Lower half of a mains supply that slides nose first into a tank's bay. Datum: x from the middle, y back from the nose, z from the bay floor; mm, docked.

- The upper half meets it at z 13, 38.5 x 101.3. Four 2.5 x 14 screws enter from below at x ±12, y 20.3 and 61.3, into pillars ending at z 15.
- A board, underside z 9.4, takes 2.2 mm screws at (-13, 27.8) and (13, 70.3).
- Two 2.5 mm pins enter at x ±8, z 13.
- A shutter, 25 wide, 1.5 thick, front face y 2.35, rises 4 from z 2. Two bay ramps lift it: x ±4, 2.5 wide, 6 high, reaching y 20.3.
- Bay ribs, faces x ±19.5, y 28.3 to 30.3; the right one is sprung, 5.8 N/mm. Undocking takes 15 to 30 N.
- Rear inlet 22 x 11.6, centred at z 13.
- Live inside: V-0, no access.
- 2,000 yearly.

Live parts sit just above the ramps, so the two ramp channels are roofed by 1 mm of plastic. They are 3.3 mm wide and 6.4 mm high, 0.4 mm clear of the ramps at the sides and top. Upright ribs guide the shutter with 0.2 to 0.3 mm of play behind and beside it.

A ridge on the right side reaches 1.8 mm past the sprung rib. That gives 1.8 x 5.8 = 10 N sideways, and the 56° rear flank makes it about 15 N of pull before friction. The front flank is 40°, so docking is easier.

The screw heads sit 6.5 mm up inside pillars, which continue to z 15 and sheathe the screws past the board. About 5.5 mm of thread remains for the upper half.

I mould it in V-0 PC-ABS with 2 mm walls. Half of each pin port and of the inlet opening lies on the parting line, so neither needs a slide.

CAD program (FreeCAD, mm):

```python
"""Supply base; y runs from 30.3 behind the nose, x and z as in the brief."""

import math

import FreeCAD as App
import Part
from FreeCAD import Vector

DRAFT, RIB_DRAFT = 1, 0.6
SIDES = (-1, 1)
DIMPLE = 0.5
RAMP_X = 4
RAMP_W = 2.5
RAMP_H = 6
RAMP_FOOT = -10
PIN_X = 8
PLAY = 0.3
SUPPLY_W = 38.5
NOSE = -30.3
REAR = 71
SHELL = 2
EDGE_R = 1.2
INNER_R = 0.5
SEAM_Z, LIP_T, LIP_H = 13, 0.9, 1.5  # pins and inlet lie on the seam
SNAP_Y, SNAP_H = -4.4, 2.1  # holds harder than the cord's plug
PORT_D, PORT_MOUTH = 3.2, 5.2
BASE_GATE, BASE_SPRUE = (0, 20), 4
CHANNEL_W, CHANNEL_H = RAMP_W + 0.8, RAMP_H + 0.4
SHUTTER_W = 25
SHUTTER_T = 1.5
SHUTTER_Y = -27.2
POWER_Z = 9.4
POWER_SCREWS = [(-13, -2.5), (13, 40)]
BOSS_D = 4.8
BOSS_PILOT = 1.8
PILLAR_X, PILLAR_Y, PILLAR_D = 12, (-10, 31), 5.6
PILLAR_Z = 15  # the pillars that sheathe the case screws meet midway between this half's board and the upper half's, 7 of creepage from live copper
SCREWS = [(s * PILLAR_X, y) for y in PILLAR_Y for s in SIDES]
SCREW_Z = 6.5
SCREW_BORE = 2.9
HEAD_ROOM = 5.6
INLET_W = 22
INLET_H = 11.6


def drafted(points, z0, z1, angle=DRAFT):
    """A convex plan, its corners given counterclockwise, extruded from z0 to z1, narrowing on the way."""
    inset = abs(z1 - z0) * math.tan(math.radians(angle))
    start = [Vector(x, y, z0) for x, y in points]
    end = []
    for i, p in enumerate(start):
        u = (p - start[i - 1]).normalize()
        v = (start[(i + 1) % len(start)] - p).normalize()
        end.append(p + (v - u) * (inset / u.cross(v).z) + Vector(0, 0, z1 - z0))
    wires = [Part.makePolygon(corners + corners[:1]) for corners in (start, end)]
    return Part.makeLoft(wires, True, True)


def block(x0, x1, y0, y1, z0, z1, angle=DRAFT):
    """A drafted block, its plan given at z0."""
    x0, x1 = min(x0, x1), max(x0, x1)
    return drafted([(x0, y0), (x1, y0), (x1, y1), (x0, y1)], z0, z1, angle)


def rounds(places, d, z0, z1, angle=DRAFT):
    """Upright bosses, pins or holes, d across at z0."""
    h = abs(z1 - z0)
    end_r = d / 2 - h * math.tan(math.radians(angle))
    return [Part.makeCone(d / 2, end_r, h, Vector(x, y, z0), Vector(0, 0, 1 if z1 > z0 else -1)) for x, y in places]


def lengthwise(places, d, y0, y1):
    """Pins or holes along y, at (x, z) places."""
    return [Part.makeCylinder(d / 2, y1 - y0, Vector(x, y0, z), Vector(0, 1, 0)) for x, z in places]


def bar(w, h, r, y0, y1, z=0):
    """A rounded bar along y."""
    box = Part.makeBox(w, y1 - y0, h, Vector(-w / 2, y0, z - h / 2))
    return box.makeFillet(r, [e for e in box.Edges if e.BoundBox.YLength > (y1 - y0) / 2])


def rounded_outline(x0, x1, y0, y1, z, r):
    """A rectangle with rounded corners, as a wire at z."""
    centres = [(x1 - r, y1 - r), (x0 + r, y1 - r), (x0 + r, y0 + r), (x1 - r, y0 + r)]
    arcs = [
        Part.ArcOfCircle(Part.Circle(Vector(x, y, z), Vector(0, 0, 1), r), i * math.pi / 2, (i + 1) * math.pi / 2)
        for i, (x, y) in enumerate(centres)
    ]
    edges = []
    for i, arc in enumerate(arcs):
        edges.append(arc.toShape())
        edges.append(Part.LineSegment(arc.EndPoint, arcs[(i + 1) % 4].StartPoint).toShape())
    return Part.Wire(edges)


def shell_block(z, inset, end_r):
    """The supply's outline, drafted from the seam to z; end_r rounds the edges at z."""
    x = SUPPLY_W / 2 - inset
    y0, y1 = NOSE + inset, REAR - inset
    r = max(2.5 - inset, 1)
    d = (SEAM_Z - z) * math.tan(math.radians(DRAFT))
    seam = rounded_outline(-x, x, y0, y1, SEAM_Z, r)
    end = rounded_outline(-x + d, x - d, y0 + d, y1 - d, z, r - d)
    solid = Part.makeLoft([seam, end], True, True)
    return solid.makeFillet(end_r, [e for e in solid.Edges if all(abs(v.Z - z) < 1e-4 for v in e.Vertexes)])


def shell_lip():
    """The tongue along both sides of the seam."""
    inner = SUPPLY_W / 2 - SHELL
    return [block(s * inner, s * (inner + LIP_T), NOSE + 4, REAR - 4, SEAM_Z, SEAM_Z + LIP_H, 0) for s in SIDES]


def shell_ports():
    ports = lengthwise([(s * PIN_X, SEAM_Z) for s in SIDES], PORT_D, NOSE, NOSE + SHELL + 0.5)
    for s in SIDES:
        ports.append(Part.makeCone(PORT_MOUTH / 2, PORT_D / 2, 1, Vector(s * PIN_X, NOSE - 0.1, SEAM_Z), Vector(0, 1, 0)))
    ports.append(bar(INLET_W + 0.2, INLET_H + 0.2, 2, REAR - SHELL - 0.5, REAR + 1, SEAM_Z))
    return ports


def ramp_channels():
    return [
        block(x - CHANNEL_W / 2, x + CHANNEL_W / 2, NOSE - 1, RAMP_FOOT + 1, 0, CHANNEL_H)
        for x in (-RAMP_X, RAMP_X)
    ]


side, track = SUPPLY_W / 2, SHUTTER_Y + SHUTTER_T / 2 + 0.2
base = shell_block(0, 0, EDGE_R)

# ridge that snaps past the bay's right rib
snap = [(side - 1, SNAP_Y - 4.1), (side + SNAP_H, SNAP_Y - 0.4), (side + SNAP_H, SNAP_Y + 1.2), (side - 1, SNAP_Y + 3.3)]
base = base.fuse(drafted(snap, SEAM_Z, SHELL))
base = base.cut(shell_block(SHELL, SHELL, INNER_R))
base = base.fuse(shell_lip())

ribs = []
for s in SIDES:  # roofs over the ramps, and the shutter's track
    ribs.append(block(s * (RAMP_X - 2.8), s * (RAMP_X + 2.8), track, RAMP_FOOT + 2.2, SHELL, CHANNEL_H + 1))
    ribs.append(block(s * (SHUTTER_W / 2 - 2), s * (side - 1.5), track, track + 1.3, SHELL, SEAM_Z, RIB_DRAFT))
    ribs.append(block(s * (SHUTTER_W / 2 + PLAY), s * (SHUTTER_W / 2 + 1.6), NOSE + 1, track + 1, SHELL, SEAM_Z, RIB_DRAFT))
base = base.fuse(ribs).removeSplitter()
base = base.cut(ramp_channels())

base = base.fuse(rounds(SCREWS, 8.2, SHELL, POWER_Z))
base = base.fuse(rounds(SCREWS, PILLAR_D, POWER_Z, PILLAR_Z))
base = base.cut(rounds(SCREWS, HEAD_ROOM, 0, SCREW_Z))
base = base.cut(rounds(SCREWS, SCREW_BORE, SCREW_Z, PILLAR_Z, RIB_DRAFT))
base = base.fuse(rounds(POWER_SCREWS, BOSS_D, SHELL, POWER_Z))
base = base.cut(rounds(POWER_SCREWS, BOSS_PILOT, POWER_Z, SHELL + 1, RIB_DRAFT))

# A hollow in the underside, which lets the nippers cut the sprue flush with the standing face.
base = base.cut(rounds([BASE_GATE], BASE_SPRUE + 5, 0, DIMPLE, 45))
base = base.fuse(rounds([BASE_GATE], BASE_SPRUE, DIMPLE, 0))
base = base.cut(shell_ports())

result = base.removeSplitter()
Part.show(result)
```
